- Carries three alumina pins on the end of a lift shaft. They raise a wafer through a hot stage in a plasma resist stripper.
- Datum: the shaft's end face and axis, plus towards the stage.
- Shaft: 21.96 mm across, blind M5 thread 14 mm deep on the axis, for a vented M5x16 cap screw. A 3 mm dowel stands out 2.5 mm, 7.5 mm off the axis.
- Pins: 2.97 mm across, 75 mm long, on a 62 mm circle, one in line with the dowel; tips at +75 mm. A groove 3 mm from each foot takes a clip 6 mm across and 0.6 mm thick. The ceramic must not be clamped.
- The stage's holes are 4.2 mm.
- Room: it passes a 76 mm bore. At the hard stops the stage comes to +12.5 mm, and fixed parts round the shaft to -3 mm.
- Load: one wafer, about 0.5 N, either way up.
- Vacuum of 0.001 mbar, oxygen and nitrogen plasma; no trapped gas, grease or loose dust.
- 200 a year.

The wafer weighs only 0.5 N, so holding the pins upright matters more than strength. Each stands in a 3 mm hole, 9 mm deep, and can lean about 0.03/9 × 66 = 0.22 mm at the tip. The stage's hole leaves the shank 0.6 mm all round.

The pins' feet are level with the shaft's end, so those 9 mm and a 2 mm recess for the shaft make the 11 mm thickness. It stays 3.5 mm off the stage and 1 mm off the fixed parts at the stops.

Three 8 mm arms leave 2.5 mm of wall beside each pin. A full disc would take about three times the metal. The arms reach 35 mm, nearly 3 mm clear of the bore.

A 0.8 mm slit across each arm's end takes the clip, which holds the pin loosely. The recess centres the spider, and a radial slot on the dowel sets its angle. Bores of 1.5 mm vent the pin seats and the slot.

It is milled from 6061-T6, as 200 a year would not repay a mould, and hard anodised against the plasma, with the seats masked.

The model, in FreeCAD:

```python
"""Pin spider.

z = 0 is the face towards the stage, and z runs towards the shaft, against the brief's plus; the shaft's end lies at z = 9.
"""

import math

import FreeCAD as App
import Part
from FreeCAD import Vector

CLEAR = {2: 2.4, 2.5: 2.7, 3: 3.4, 4: 4.5, 5: 5.5, 6: 6.6}
COUNTERBORE = {5: (9.2, 5.2)}  # diameter, depth
DOWEL_TRAVEL = 1
EDGE_BREAK = 0.4
PIN_CIRCLE = 62
PIN_HOLE = 3
PIN_SEAT = 9
PIN_GROOVE_Z = 3
PIN_GROOVE_W = 0.8
SPIDER_T, SPIDER_HUB_D, SPIDER_ARM_W, SPIDER_REACH, SPIDER_SLIT_L = 11, 30, 8, 35, 7.5
SPIDER_ROOT_R, SPIDER_TIP_R, SPIDER_SEAT_D, SPIDER_SEAT_H, VENT_D = 3.5, 1.5, 22, 2, 1.5
HEAD_DOWEL_Y = 7.5
HEAD_DOWEL_SLIP = (3.02, 3)
UP = Vector(0, 0, 1)
DOWN = Vector(0, 0, -1)
BACK = Vector(0, 1, 0)
ARM_TURNS = (90, 210, 330)


def ring_of(circle, count, z=0, start=0):
    """Points on a bolt circle."""
    turns = [math.radians(start + 360 * k / count) for k in range(count)]
    return [Vector(circle / 2 * math.cos(t), circle / 2 * math.sin(t), z) for t in turns]


def drill(piece, spots, way, d, depth):
    return piece.cut([Part.makeCylinder(d / 2, depth, spot, way) for spot in spots])


def counterbore(piece, spots, way, d, depth):
    piece = drill(piece, spots, way, CLEAR[d], depth)
    return drill(piece, spots, way, *COUNTERBORE[d])


def dowel_slot(spot, way, along, width, depth, travel=DOWEL_TRAVEL):
    """A dowel's seat that leaves it free one way."""
    side = way.cross(along) * (width / 2)
    tip = along * (width / 2)
    a = spot - along * (travel / 2)
    b = spot + along * (travel / 2)
    outline = Part.Wire([
        Part.LineSegment(a + side, b + side).toShape(),
        Part.Arc(b + side, b + tip, b - side).toShape(),
        Part.LineSegment(b - side, a - side).toShape(),
        Part.Arc(a - side, a - tip, a + side).toShape(),
    ])
    return Part.Face(outline).extrude(way * depth)


def break_edges(piece, height):
    """Chamfers the outlines of the bottom and the top face."""
    edges = [e for e in piece.Edges if not EDGE_BREAK < e.CenterOfMass.z < height - EDGE_BREAK]
    return piece.makeChamfer(EDGE_BREAK, edges)


def arm_outline():
    """One arm along x with its root and tip fillets, and the hub's arc up to the next arm."""
    hub_r, half_w = SPIDER_HUB_D / 2, SPIDER_ARM_W / 2
    root_y = half_w + SPIDER_ROOT_R
    root_x = math.sqrt((hub_r + SPIDER_ROOT_R) ** 2 - root_y ** 2)
    lean = math.degrees(math.atan2(root_y, root_x))
    tip_x, tip_y = SPIDER_REACH - SPIDER_TIP_R, half_w - SPIDER_TIP_R
    return [
        Part.makeCircle(SPIDER_ROOT_R, Vector(root_x, -root_y, 0), UP, 90, 180 - lean),
        Part.makeLine(Vector(root_x, -half_w, 0), Vector(tip_x, -half_w, 0)),
        Part.makeCircle(SPIDER_TIP_R, Vector(tip_x, -tip_y, 0), UP, 270, 360),
        Part.makeLine(Vector(SPIDER_REACH, -tip_y, 0), Vector(SPIDER_REACH, tip_y, 0)),
        Part.makeCircle(SPIDER_TIP_R, Vector(tip_x, tip_y, 0), UP, 0, 90),
        Part.makeLine(Vector(tip_x, half_w, 0), Vector(root_x, half_w, 0)),
        Part.makeCircle(SPIDER_ROOT_R, Vector(root_x, root_y, 0), UP, 180 + lean, 270),
        Part.makeCircle(hub_r, Vector(0, 0, 0), UP, lean, 120 - lean),
    ]


PIN_PATTERN = ring_of(PIN_CIRCLE, 3, 0, 90)
HEAD_DOWEL = Vector(0, HEAD_DOWEL_Y, 0)
SPIDER_SLOT = (Vector(0, HEAD_DOWEL_Y, SPIDER_T - SPIDER_SEAT_H), DOWN, BACK, *HEAD_DOWEL_SLIP)

plan = Part.Wire([e.rotated(Vector(0, 0, 0), UP, turn) for turn in ARM_TURNS for e in arm_outline()])
spider = Part.Face(plan).extrude(UP * SPIDER_T)
spider = break_edges(spider, SPIDER_T)
spider = drill(spider, [Vector(0, 0, SPIDER_T)], DOWN, SPIDER_SEAT_D, SPIDER_SEAT_H)
spider = spider.cut(dowel_slot(*SPIDER_SLOT))
spider = counterbore(spider, [Vector(0, 0, 0)], UP, 5, SPIDER_T)
spider = drill(spider, PIN_PATTERN, UP, PIN_HOLE, PIN_SEAT)
spider = drill(spider, [*PIN_PATTERN, HEAD_DOWEL], UP, VENT_D, SPIDER_T)  # vents the seats

# slits for the clips
slit = Part.makeBox(
    2 * SPIDER_SLIT_L, 2 * SPIDER_ARM_W, PIN_GROOVE_W,
    Vector(SPIDER_REACH - SPIDER_SLIT_L, -SPIDER_ARM_W, PIN_SEAT - PIN_GROOVE_Z - PIN_GROOVE_W / 2),
)
spider = spider.cut([slit.rotated(Vector(0, 0, 0), UP, turn) for turn in ARM_TURNS])

result = spider
Part.show(result)
```
